At the end of each arm of a spraying drone, this housing carries a motor on top and shelters its speed controller, 68 × 42 mm and 19 mm high, which is mounted on a separate cover below. From the rotor's axis at arm height: the carbon tube, 40 mm outside, ends 50 mm inboard and has a 3.1 mm hole on top at 68 mm; the motor's foot sits 9 mm up, with a 30 mm pilot 1.5 mm deep and four M4 threads on a 40 mm circle, and its bell, 88 mm across, turns from 18 mm up. Below the pilot, a 15 mm washer and a screw turn with the motor's shaft, and reach down to 3.75 mm up. A power plug that needs an 18 mm passage comes through the tube, three 3.2 mm wires rise to the motor, and a lamp with a 19 × 5 mm lens shines upward at the nose. Thrust is 150 N and torque 6 N m, in spray and dust; 1,200 a year.

Motor seat and tube bore must stay square to each other under 150 N, so both belong in one piece. I mill it from 6061-T6 and anodise it; 1,200 a year is modest for a casting die.

The box is 74 mm wide, with 2.5 mm side walls and a 25 mm deep pocket open below, which leaves 6 mm over the controller for wires. At the rotor's axis the motor's turning screw takes 2.25 mm of that, so the wires must be led round it and held clear. The deck is 3 mm thick. It has a 30.05 mm seat for the pilot, a 21 mm hole through the seat for the turning washer and screw, four 4.5 mm holes, a 10 mm hole for the phase wires and a slot for the lens.

The tube clamp is 43 mm deep, with a slit and two M3 screws in a lug below, out of the rotor's way. It rises 13.5 mm above the deck, so its shoulder ends 46 mm from the axis, 2 mm clear of the bell. A screw on top stands in the tube's hole and keeps the rotor upright. A 22 mm hole in the 7 mm back wall takes a grommet for the plug, and four M3 threads hold the cover.

The model, in FreeCAD:

```python
"""Motor pod."""

import math
import FreeCAD as App
import Part
from FreeCAD import Vector

TUBE_D = 40
SEAT_PLAY = 0.1  # of the tube in its socket, before this is pinched
DOWEL_SCREW_L = 4
PITCH = {3: 0.5, 4: 0.7, 5: 0.8}
CLEAR = {3: 3.4, 4: 4.5, 5: 5.5}
DRILL_POINT = 140
SPOT_D = 6.35
SHORT_TAP = 7
SLIT_W, SLIT_SAW_D, SLIT_OFF = 1, 32, 4.5  # the saw's arbor passes this far from a lug
MILL_R = 3.3  # inside corners of milled outlines
POD_BACK, POD_NOSE, POD_HALF, POD_TOP, POD_BOTTOM, COVER_T = -56, 52, 37, 9, -19, 5
POD_PLAN = [(POD_BACK, 26, 3), (-42, POD_HALF, 8), (POD_NOSE, POD_HALF, 25)]
POD_POCKET = [(-43, 25, MILL_R), (-33, 25, 3), (-33, 34.5, MILL_R), (23, 34.5, MILL_R), (23, 24, 3), (43, 24, 4), (49.5, 14, 4)]
DECK_T, SHOULDER_X, NECK_X, NECK_R, NECK_BLEND_R, TUBE_END_X = 3, -46, -93, 22.5, 6.5, -50
NECK_LUG_W, NECK_LUG_Z, NECK_SCREW_Z, NECK_SCREW_XS = 10, -30, -26, (-87, -73)
NECK_DOWEL_X = -68
POD_GROMMET = (22, 25)
WIRE_WAY_Z = -6
PHASE_GROMMET = (10, 13)
PHASE_X = 31
COVER_SCREWS = [(x, side * y) for x, y in ((-38, 30), (28, 29)) for side in (1, -1)]
LENS_X, LENS_L, LENS_W = 45, 19, 5
PILOT_R = 15
PILOT_L = 1.5
PILOT_SEAT_D, PILOT_SEAT_L = 2 * PILOT_R + 0.05, PILOT_L + 0.2
MOTOR_PCD = 40
LIP_R = 10.5


def about_x(half):
    """The lower half of an outline, and its upper half on the way back."""
    return [*((x, -y, r) for x, y, r in half), *reversed(half)]


def polar(r, angle, z=0):
    return Vector(r * math.cos(math.radians(angle)), r * math.sin(math.radians(angle)), z)


def face(pieces):
    """A face bounded by lines (two points each) and arcs (three points each)."""
    edges = [(Part.Arc if len(p) == 3 else Part.LineSegment)(*p).toShape() for p in pieces]
    return Part.Face(Part.Wire(edges))


def outline(corners):
    """A polygon of (x, y, corner radius)."""
    points = [Vector(x, y, 0) for x, y, r in corners]
    arcs = []
    for i, (x, y, r) in enumerate(corners):
        at = points[i]
        back = (points[i - 1] - at).normalize()
        ahead = (points[(i + 1) % len(points)] - at).normalize()
        half = back.getAngle(ahead) / 2
        reach = r / math.tan(half)
        middle = at + (back + ahead).normalize() * (r / math.sin(half) - r)
        arcs.append((at + back * reach, middle, at + ahead * reach))
    pieces = []
    for i, arc in enumerate(arcs):
        pieces += [arc, (arc[2], arcs[(i + 1) % len(arcs)][0])]
    return face(pieces)


def slot(start, end, d, normal):
    """A slot of width d with its round ends centred on start and end."""
    along = (end - start).normalize() * (d / 2)
    side = along.cross(normal)
    return face([
        (start + side, end + side),
        (end + side, end + along, end - side),
        (end - side, start - side),
        (start - side, start - along, start + side),
    ])


def holes(places, way, d, depth):
    """Cutters for holes along way."""
    return [Part.makeCylinder(d / 2, depth, Vector(*at), Vector(*way)) for at in places]


def tapped(places, way, d, depth):
    """Cutters for blind threads, with the tap drill going on for three pitches."""
    core_d, core_depth = d - PITCH[d], depth + 3 * PITCH[d]
    point_l = core_d / 2 / math.tan(math.radians(DRILL_POINT / 2))
    points = [
        Part.makeCone(core_d / 2, 0, point_l, Vector(*at) + Vector(*way) * core_depth, Vector(*way))
        for at in places
    ]
    return holes(places, way, d, depth) + holes(places, way, core_d, core_depth) + points


def neck_blend(centre, way):
    """The arc from the round of the tube clamp to a flat that lies along way from its centre."""
    start = centre * (NECK_R / centre.Length)
    end = centre + way * NECK_BLEND_R
    middle = centre + ((start + end) * 0.5 - centre).normalize() * NECK_BLEND_R
    return start, middle, end


def clamp_section(half):
    """A section across the arm from its +y half, closed by the round of the tube clamp on top."""
    other = [[Vector(p.x, -p.y, p.z) for p in reversed(piece)] for piece in reversed(half)]
    return face([
        *half,
        (half[-1][-1], other[0][0]),
        *other,
        (other[-1][-1], Vector(0, 0, NECK_R), half[0][0]),
    ])


BORE_R, SOCKET_LEAD = (TUBE_D + SEAT_PLAY) / 2, 0.5
MOTOR_SCREWS = [tuple(polar(MOTOR_PCD / 2, a))[:2] for a in (45, 135, 225, 315)]
POD_UNDERSIDE = POD_BOTTOM - COVER_T
NECK_SCREWS = [(x, NECK_LUG_W / 2, NECK_SCREW_Z) for x in NECK_SCREW_XS]
NECK_SAW = [Vector(x, 0, NECK_LUG_Z - SLIT_OFF) for x in (NECK_X - SLIT_SAW_D / 2 - 2, NECK_SCREW_XS[1])]


def neck_section():
    """The tube clamp as seen along the arm, with its lug below."""
    lug_y, corner_r = NECK_LUG_W / 2, 1
    y = lug_y + NECK_BLEND_R
    z = -math.sqrt((NECK_R + NECK_BLEND_R) ** 2 - y ** 2)
    blend = neck_blend(Vector(0, y, z), Vector(0, -1, 0))
    centre = Vector(0, lug_y - corner_r, NECK_LUG_Z + corner_r)
    corner = (
        centre + Vector(0, corner_r, 0),
        centre + Vector(0, 1, -1).normalize() * corner_r,
        centre + Vector(0, 0, -corner_r),
    )
    return clamp_section([blend, (blend[2], corner[0]), corner])


def shoulder_section():
    """The back wall of the pod, where the clamp rises above the deck."""
    z = POD_TOP + NECK_BLEND_R
    y = math.sqrt((NECK_R + NECK_BLEND_R) ** 2 - z ** 2)
    blend = neck_blend(Vector(0, y, z), Vector(0, 0, -1))
    top, bottom = Vector(0, POD_HALF, POD_TOP), Vector(0, POD_HALF, POD_UNDERSIDE)
    return clamp_section([blend, (blend[2], top), (top, bottom)])


plan = outline(about_x(POD_PLAN))
shoulder = shoulder_section().translated(Vector(POD_BACK, 0, 0)).extrude(Vector(SHOULDER_X - POD_BACK, 0, 0))
shoulder = shoulder.common(
    plan.translated(Vector(0, 0, POD_UNDERSIDE)).extrude(Vector(0, 0, NECK_R + 1 - POD_UNDERSIDE))
)
body = plan.translated(Vector(0, 0, POD_BOTTOM)).extrude(Vector(0, 0, POD_TOP - POD_BOTTOM))
neck = neck_section().translated(Vector(NECK_X, 0, 0)).extrude(Vector(POD_BACK - NECK_X, 0, 0))
pod = shoulder.fuse(body).removeSplitter().fuse(neck).removeSplitter()

pocket = outline(about_x(POD_POCKET)).translated(Vector(0, 0, POD_BOTTOM))
lens_y = (LENS_L - LENS_W) / 2
lens = slot(Vector(LENS_X, -lens_y, POD_TOP), Vector(LENS_X, lens_y, POD_TOP), LENS_W, Vector(0, 0, 1))
slit = slot(*NECK_SAW, SLIT_SAW_D, Vector(0, 1, 0)).translated(Vector(0, -SLIT_W / 2, 0))

cutters = [
    pocket.extrude(Vector(0, 0, POD_TOP - DECK_T - POD_BOTTOM)),
    *holes([(NECK_X, 0, 0)], (1, 0, 0), 2 * BORE_R, TUBE_END_X - NECK_X),
    Part.makeCone(BORE_R + SOCKET_LEAD, BORE_R, SOCKET_LEAD, Vector(NECK_X, 0, 0), Vector(1, 0, 0)),
    *holes([(NECK_DOWEL_X, 0, NECK_R + 1)], (0, 0, -1), 3, DOWEL_SCREW_L + 1),
    *holes([(TUBE_END_X, 0, WIRE_WAY_Z)], (1, 0, 0), POD_GROMMET[0], 10),
    *holes([(0, 0, POD_TOP)], (0, 0, -1), PILOT_SEAT_D, PILOT_SEAT_L),
    *holes([(0, 0, POD_TOP)], (0, 0, -1), 2 * LIP_R, DECK_T),
    *holes([(*at, POD_TOP) for at in MOTOR_SCREWS], (0, 0, -1), CLEAR[4], DECK_T),
    *holes([(PHASE_X, 0, POD_TOP)], (0, 0, -1), PHASE_GROMMET[0], DECK_T),
    lens.extrude(Vector(0, 0, -DECK_T)),
    *tapped([(*at, POD_BOTTOM) for at in COVER_SCREWS], (0, 0, 1), 3, SHORT_TAP),
    *holes(NECK_SCREWS, (0, 1, 0), SPOT_D, NECK_LUG_W),
    *holes(NECK_SCREWS, (0, -1, 0), 3, NECK_LUG_W + 3),
    *holes(NECK_SCREWS, (0, -1, 0), CLEAR[3], NECK_LUG_W / 2),
    slit.extrude(Vector(0, SLIT_W, 0)),
]
for cutter in cutters:
    pod = pod.cut(cutter)

result = pod.removeSplitter()
Part.show(result)
```
